Inside a lock's gearmotor, one part must hold the motor, two gear pins and the lower end of the output shaft at their centres. Measure from the output axis, x = 0, and the motor's front face, z = 0.

The motor's axis is at x = 14.8: boss 4 x 0.7 mm, flats 10 mm apart facing along x, two M1.6 threads 9 mm apart across. Its 3.15 mm pinion reaches z = 2.2 and drives an 11.2 x 0.8 mm wheel on a pin at x = 8.2, whose underside runs at z = 1.1. A second 1 mm pin stands over the motor at x = 14.8. Its gear rests at z = 4.9 and is hollow below, 5.7 mm across at the narrowest. The pins are 9.8 and 5.8 mm long, with tops at z = 8.75. The output's 2.9 mm stub carries up to 21 N, its shoulder rests at z = 1.1.

The case halves offer a seat of 32.4 x 14.4 mm centred at x = 9.4, from z = -1.4 to 1.3, with 3.2 mm corner posts on 30.6 x 12.6 mm. Two 0.9 mm wires leave through a 1.8 mm notch at the +x end and need a grip. The notch's floor is at z = -2.3, and its sides widen by 5 degrees each up to z = -0.1. 200,000 a year.

Three axes in one piece call for a material that keeps its size, so the deck is moulded in glass-filled nylon.

- The rim is 32.2 x 14.2 mm and 2.7 mm high, so it reaches into both case halves. Eight ribs, each 0.03 mm tight, centre it without needing an exact fit.
- The plate is 0.8 mm thick, with 0.9 mm ribs under it that lead the output's load to the rim.
- A hood bridges the motor pinion with about 0.3 mm around it and carries the second pin. It is open toward the first wheel, so that the teeth can meet.
- Each pin is pressed about 2 mm into a 1.1 mm seat, where three small ribs grip it. They crush, which spares the boss the hoop stress of a full press fit.
- Two walls, 0.15 mm off the motor's flats, turn it into line with its screw holes.
- The output bearing is a plain 3 mm bore, 2.5 mm long.
- A tongue at the end closes the notch, and its two teeth bite 0.2 mm into the wires.

The part in build123d (millimetres):

```python
"""Gear deck. Origin in the middle of the plate's underside, so the output axis is at x = -9.4. Constants named ..._Z are heights above the case's underside, which lies 14 below the origin. Its rim straddles the seam: it locates both case halves, and the case screws clamp it between them."""

from math import radians, tan
from build123d import *

CASE_L = 34
CASE_W = 16
EDGE_R = 0.2
SEAM_Z = 14
SEAM_GAP = 0.1  # the halves close on the deck's rim, which lies behind this hairline
LIP, REBATE = 0.8, 1.3  # wall beside the deck's rim, and the depth of the rim's seat in each half
WALL = 1.2
DRAFT = 0.5  # degrees
SHUT_OFF = 5  # degrees, where one mould half shuts on the other
LEAD_IN = 0.3
SCREWS_X, SCREWS_Y = 30.6, 12.6
POST_R = 1.6  # corner posts
RIB = 0.9
SEAT_L, SEAT_W = CASE_L - 2 * LIP, CASE_W - 2 * LIP
LOWER_TOP_Z = SEAM_Z - SEAM_GAP
MOTOR_SCREWS_Y = 9
MOTOR_CLEAR_D = 1.9
STAGE_1 = 0.3, 8, 36
STAGE_4 = 0.4, 11, 30
OUTPUT_X = -9.4
MIDDLE_X = OUTPUT_X + STAGE_4[0] * (STAGE_4[1] + STAGE_4[2]) / 2
MOTOR_X = MIDDLE_X + STAGE_1[0] * (STAGE_1[1] + STAGE_1[2]) / 2
PIN_D, MIDDLE_PIN_L, UPPER_PIN_L = 1, 9.8, 5.8  # DIN 5402
PIN_TOP_Z, PIN_END_GAP = 22.75, 0.1
PRESS_SEAT_D, GRIP_RIBS, GRIP_W, GRIP = 1.1, 3, 0.15, 0.02  # the pin crushes three ribs in its seat, which keeps the boss's hoop stress near 40 MPa
PIN_BOSS_D = 2.6
MOTOR_FLATS = 10
MOTOR_PLAY, MOTOR_SEAT_D = 0.15, 4
DECK_Z, DECK_T = SEAM_Z, 0.8  # its underside is the motor's seat
DECK_PLAY = 0.1
CRUSH_X, CRUSH_Y, CRUSH_W, CRUSH = 19, 5, 0.5, 0.03  # eight ribs, each this tight in both halves
POCKET_DEPTH, THRUST_PAD = 4, 0.3
HOOD_FOOT_R, HOOD_TOP_R, HOOD_ROOM_R, HOOD_ROOM_Z, HOOD_FRONT = 2.85, 2.55, 1.85, 16.55, 0.9
SKIRT_Z, RIM_TOP_Z = LOWER_TOP_Z - REBATE, SEAM_Z + REBATE
DECK_TOP_Z = DECK_Z + DECK_T
FIRST_Z = DECK_TOP_Z + THRUST_PAD
BELL_HUB_Z = 18.9
LOWER_HUB_D = 3.8
STUB_D = 3
WIRE_D = 0.9
NOTCH_W, NOTCH_Z = 2 * WIRE_D, SKIRT_Z - WIRE_D  # both wires lie snug in it, under the deck's tongue
BITE, BITE_PITCH, BITE_W = 0.2, 0.6, 0.5  # two teeth of the tongue pinch their insulation


def lean(height, angle=DRAFT):
    """How far a drafted wall moves over its height."""
    return height * tan(radians(angle))


def turned(*corners):
    """The solid of revolution about z of an outline of (radius, z) corners."""
    with BuildPart(mode=Mode.PRIVATE) as solid:
        with BuildSketch(Plane.XZ):
            with BuildLine():
                Polyline(*corners, close=True)
            make_face()
        revolve(axis=Axis.Z)
    return solid.part


def core_pin(diameter, mouth, end, lead_in=0.0, draft=DRAFT):
    """A moulded hole along z from its mouth to its end, with draft and a chamfered mouth."""
    radius, way = diameter / 2, 1 if end > mouth else -1
    rim = [(radius + lead_in, mouth), (radius, mouth + way * lead_in)] if lead_in else [(radius, mouth)]
    return turned((0, mouth), *rim, (radius - lean(abs(end - mouth), draft), end), (0, end))


def notch_profile(bottom, top, play=0.0):
    """The wire notch in the lower case's end wall, as (y, z) corners between two heights above the case's underside."""
    low, high = (NOTCH_W / 2 - play + lean(z - NOTCH_Z, SHUT_OFF) for z in (bottom, top))
    return (-low, bottom), (low, bottom), (high, top), (-high, top)


def hood_room():
    """The motor boss's seat in the deck and the room for the motor pinion above it."""
    seat_r = MOTOR_SEAT_D / 2
    return turned((0, 0), (seat_r + EDGE_R, 0), (seat_r, EDGE_R), (seat_r, DECK_T), (HOOD_ROOM_R, HOOD_ROOM_Z - DECK_Z), (0, HOOD_ROOM_Z - DECK_Z))


def crush_rib():
    """One rib of the deck's rim, standing out along +x from the origin, with a lead-in at each end."""
    bottom, top, proud = SKIRT_Z - DECK_Z, RIM_TOP_Z - DECK_Z, DECK_PLAY + CRUSH
    with BuildPart(mode=Mode.PRIVATE) as rib:
        with BuildSketch(Plane.XZ):
            Polygon((0, bottom), (proud, bottom + LEAD_IN), (proud, top - LEAD_IN), (0, top), align=None)
        extrude(amount=CRUSH_W / 2, both=True)
    return rib.part


def press_seat(mouth, end):
    """A gear pin's blind seat in the deck: three crush ribs grip the pin, and its mouth is chamfered."""
    with BuildPart(mode=Mode.PRIVATE) as seat:
        add(core_pin(PRESS_SEAT_D, mouth, end, draft=0))
        with BuildSketch(Plane.XY.offset(end)):
            with PolarLocations(PIN_D / 2 - GRIP, GRIP_RIBS, start_angle=180):
                Rectangle(GRIP_W, GRIP_W, align=(Align.MIN, Align.CENTER))
        extrude(amount=mouth - end, mode=Mode.SUBTRACT)
        add(core_pin(PRESS_SEAT_D + LEAD_IN, mouth, mouth - LEAD_IN, draft=45))
    return seat.part


skirt, rim_top, pad = SKIRT_Z - DECK_Z, RIM_TOP_Z - DECK_Z, FIRST_Z - DECK_Z
lid, hub = HOOD_ROOM_Z - DECK_Z, BELL_HUB_Z - DECK_Z
middle_seat, upper_seat = (PIN_TOP_Z - length - PIN_END_GAP - DECK_Z for length in (MIDDLE_PIN_L, UPPER_PIN_L))
length, width, guide = SEAT_L - 2 * DECK_PLAY, SEAT_W - 2 * DECK_PLAY, MOTOR_FLATS / 2 + MOTOR_PLAY
with BuildPart() as deck:
    # Rim and plate
    with BuildSketch(Plane.XY.offset(skirt)):
        Rectangle(length, width)
        with GridLocations(SCREWS_X, SCREWS_Y, 2, 2):
            Circle(POST_R + 2 * DECK_PLAY, mode=Mode.SUBTRACT)
    extrude(amount=rim_top - skirt)
    with BuildSketch(mode=Mode.PRIVATE) as inside:
        Rectangle(length - 2 * RIB, width - 2 * RIB)
        with GridLocations(SCREWS_X, SCREWS_Y, 2, 2):
            Circle(POST_R + 2 * DECK_PLAY + RIB, mode=Mode.SUBTRACT)
    extrude(inside.sketch, amount=skirt, mode=Mode.SUBTRACT)
    extrude(Pos(0, 0, DECK_T) * inside.sketch, amount=rim_top - DECK_T, mode=Mode.SUBTRACT)
    with PolarLocations(length / 2, 2):
        with GridLocations(0, CRUSH_Y, 1, 2):
            add(crush_rib())
    with PolarLocations(width / 2, 2, start_angle=90):
        with GridLocations(0, CRUSH_X, 1, 2):
            add(crush_rib())
    # Two walls that turn the motor's flats to its screw holes
    with BuildSketch(Plane.XZ, mode=Mode.PRIVATE) as pocket:
        with BuildLine():
            Polyline((guide, 0), (guide + lean(POCKET_DEPTH), LEAD_IN - POCKET_DEPTH), (guide + LEAD_IN, -POCKET_DEPTH),
                     (guide + RIB, -POCKET_DEPTH), (guide + RIB + lean(POCKET_DEPTH, 1), 0), close=True)
        make_face()
        mirror(about=Plane.YZ)
    walls = extrude(pocket.sketch, amount=width / 2, both=True, mode=Mode.PRIVATE)
    with BuildPart(mode=Mode.PRIVATE) as between_skirts:
        with BuildSketch(Plane.XY.rotated((180, 0, 0))):
            Rectangle(length, width - RIB - LEAD_IN)
        extrude(amount=POCKET_DEPTH, taper=1)
    with Locations((MOTOR_X, 0)):
        add(walls & between_skirts.part)
        with GridLocations(0, MOTOR_SCREWS_Y, 1, 2):
            add(core_pin(MOTOR_CLEAR_D, DECK_T, 0, draft=0), mode=Mode.SUBTRACT)
    # Ribs that lead the output's load to the rim
    with BuildSketch(Plane.XY.offset(skirt)):
        with Locations((RIB / 2 - length / 2, 0)):
            Rectangle(length / 2 + MOTOR_X - guide - RIB, RIB, align=(Align.MIN, Align.CENTER))
        with Locations((OUTPUT_X, 0)):
            Rectangle(RIB, width - RIB)
    extrude(amount=-skirt)
    # Lower output bearing and middle pin seat, each with a thrust pad
    with Locations((OUTPUT_X, 0)):
        add(turned((0, skirt), (STUB_D / 2 + RIB, skirt), (STUB_D / 2 + WALL, 0), (LOWER_HUB_D / 2 + LEAD_IN, DECK_T), (LOWER_HUB_D / 2 + EDGE_R, pad), (0, pad)))
        add(core_pin(STUB_D, pad, skirt, LEAD_IN / 2, draft=0), mode=Mode.SUBTRACT)
    with Locations((MIDDLE_X, 0)):
        add(turned((0, middle_seat - RIB), (PIN_BOSS_D / 2 - lean(pad - middle_seat + RIB, 1), middle_seat - RIB), (PIN_BOSS_D / 2, 0), (PIN_BOSS_D / 2, pad), (0, pad)))
        add(press_seat(pad, middle_seat), mode=Mode.SUBTRACT)
    # Hood over the motor pinion, open toward the first gear; it carries the upper pin
    with BuildPart(mode=Mode.PRIVATE) as hood:
        add(turned((0, DECK_T), (HOOD_FOOT_R, DECK_T), (HOOD_TOP_R, lid + WALL), (0, lid + WALL)))
        split(bisect_by=Plane((-HOOD_FRONT, 0, DECK_T), z_dir=(1, 0, -lean(1, SHUT_OFF))))
        add(turned((0, lid), (PIN_BOSS_D / 2 + lean(hub - lid, 1), lid), (PIN_BOSS_D / 2, hub), (0, hub)))
    with Locations((MOTOR_X, 0)):
        add(hood.part)
        add(hood_room(), mode=Mode.SUBTRACT)
        add(press_seat(hub, upper_seat), mode=Mode.SUBTRACT)
    # Tongue that closes the notch, and its teeth that grip the wires
    with BuildSketch(Plane.YZ.offset(length / 2)):
        Polygon(*[(y, z - DECK_Z) for y, z in notch_profile(SKIRT_Z, LOWER_TOP_Z, DECK_PLAY)], align=None)
    extrude(amount=LIP)
    with BuildSketch(Plane.XZ):
        with Locations(((CASE_L - WALL) / 2 - DECK_PLAY / 2, skirt)):
            with GridLocations(BITE_PITCH, 0, 2, 1):
                Trapezoid(BITE_W, BITE, 50, rotation=180, align=(Align.CENTER, Align.MIN))
    extrude(amount=NOTCH_W / 2 - DECK_PLAY, both=True)

result = deck.part
```
